A breaker's toggle moves in a slot in the lid, and behind that slot are live parts and arc gas. We want a shield that travels with the toggle and keeps the slot covered, apart from a narrow slit at most.

Radii count from the toggle's axis, angles from its middle position. The toggle swings 21° each way.

- Lever: its bridge carries the shield. The top is flat at radius 66, 22 mm long in the direction of swing and 2 mm thick, with an M3 thread in the middle.
- Toggle: 16 mm across and 10 mm in the direction of swing. It stands on the shield, and its M3 screw passes through into the lever. Its foot can be hollowed to locate on your part.
- Lid: vaulted inside at radius 70.2, 36.8 mm wide. The slot is 17 × 64 mm.
- The latch lies beyond 70°.

A drive pushes the toggle with about 55 N at radius 91 (estimate). Nearby metal reaches 110 °C. Yearly need: 6,000.

The cover is an arc about the toggle's own axis, so its distance from the lid never changes. It lies between radius 67 and 69.5, 0.7 mm under the vault. It reaches 47° each way: at full swing its leading end is at 68°, just short of the latch, and the trailing end leaves a slit of under 2 mm. It overlaps the slot by 5 mm at each side.

Pressed BMC, a glass-filled polyester, insulates and does not soften at 110 °C.

One M3 screw alone would let the toggle rock. So the shield sits on the bridge like a saddle, with lips 2 mm deep over its two edges and 0.1 mm of play. On top, a stub of 11 × 6 mm enters the toggle's foot up to radius 77 and keeps it from turning.

If the stub alone took the drive's push, it would see 55 × (91 − 69.5) / 64 = 18 MPa. The screw's clamping relieves it further.

The model, in FreeCAD:

```python
"""Handle shield."""

import FreeCAD as App
import Part
from FreeCAD import Vector
from math import cos, radians, sin, tan


def polar(radius, angle):
    """A point of the plane of y and z."""
    return Vector(0, radius * cos(radians(angle)), radius * sin(radians(angle)))


SHEET = 2
DRAFT = 0.6
RUN = 0.1  # play between each lip and the bridge's edge
CLEARANCE = {3: 3.4, 3.5: 3.9, 4: 4.5, 5: 5.5, 6: 6.6, 10: 11}
BREAKER_H = 257
LEVER_TOP = 66
LEVER_BRIDGE = 22
SHIELD_R, SHIELD_T, SHIELD_W, SHIELD_ANGLE = 67, 2.5, 28, 47
STUB = (11, 6)
STUB_R = 77


def outline(points):
    """A polygon of (y, z) corners."""
    corners = [Vector(0, y, z) for y, z in points]
    return Part.Face(Part.makePolygon(corners + corners[:1]))


def both_sides(points):
    """The corners of a right half, followed by their mirror images."""
    return points + [(-y, z) for y, z in reversed(points)]


def pad(z, width, height, radius):
    """The wire of a rounded rectangle at height z."""
    x, y = width / 2 - radius, height / 2 - radius
    centres = [(x, y), (-x, y), (-x, -y), (x, -y)]
    arcs = [
        Part.makeCircle(radius, Vector(cx, cy, z), Vector(0, 0, 1), 90 * i, 90 * i + 90)
        for i, (cx, cy) in enumerate(centres)
    ]
    edges = []
    for corner, following in zip(arcs, arcs[1:] + arcs[:1]):
        edges += [corner, Part.makeLine(corner.Vertexes[-1].Point, following.Vertexes[0].Point)]
    return Part.Wire(edges)


def drafted_slab(section, width, parting):
    """A section of y and z, as wide as given where the mould parts and drafted both ways from there."""
    reach = 50
    wide = width / 2
    narrow = wide - reach * tan(radians(DRAFT))
    corners = [
        Vector(x, -BREAKER_H / 2, parting + z)
        for x, z in [(wide, 0), (narrow, reach), (-narrow, reach), (-wide, 0), (-narrow, -reach), (narrow, -reach)]
    ]
    slab = Part.Face(Part.makePolygon(corners + corners[:1])).extrude(Vector(0, BREAKER_H, 0))
    return slab.common(section.translated(Vector(-width, 0, 0)).extrude(Vector(2 * width, 0, 0)))


lip = LEVER_BRIDGE / 2 + RUN
saddle = outline(both_sides([(lip, LEVER_TOP), (lip, LEVER_TOP - SHEET), (lip + 2.5, LEVER_TOP - SHEET), (lip + 2.7, SHIELD_R + 0.5)]))

start, end = 90 - SHIELD_ANGLE, 90 + SHIELD_ANGLE
outer_r = SHIELD_R + SHIELD_T
arc = Part.Face(Part.Wire([
    Part.Arc(polar(outer_r, start), polar(outer_r, 90), polar(outer_r, end)).toShape(),
    Part.makeLine(polar(outer_r, end), polar(SHIELD_R, end)),
    Part.Arc(polar(SHIELD_R, end), polar(SHIELD_R, 90), polar(SHIELD_R, start)).toShape(),
    Part.makeLine(polar(SHIELD_R, start), polar(outer_r, start)),
]))

stub_h = STUB_R - SHIELD_R - 1
flare = stub_h * tan(radians(DRAFT))
stub = Part.makeLoft([
    pad(STUB_R - stub_h, STUB[0] + 2 * flare, STUB[1] + 2 * flare, 1 + flare),
    pad(STUB_R, *STUB, 1),
], True, True)

hole_r = (CLEARANCE[3] - 0.2) / 2
hole_h = STUB_R - LEVER_TOP
hole = Part.makeCone(hole_r, hole_r + hole_h * tan(radians(DRAFT)), hole_h, Vector(0, 0, LEVER_TOP))

shield = drafted_slab(arc, SHIELD_W, SHIELD_R / 2)
shield = shield.fuse(drafted_slab(saddle, SHIELD_W - 4, SHIELD_R + 1))
shield = shield.fuse(stub).removeSplitter()
shield = shield.cut(hole)

result = shield
Part.show(result)
```
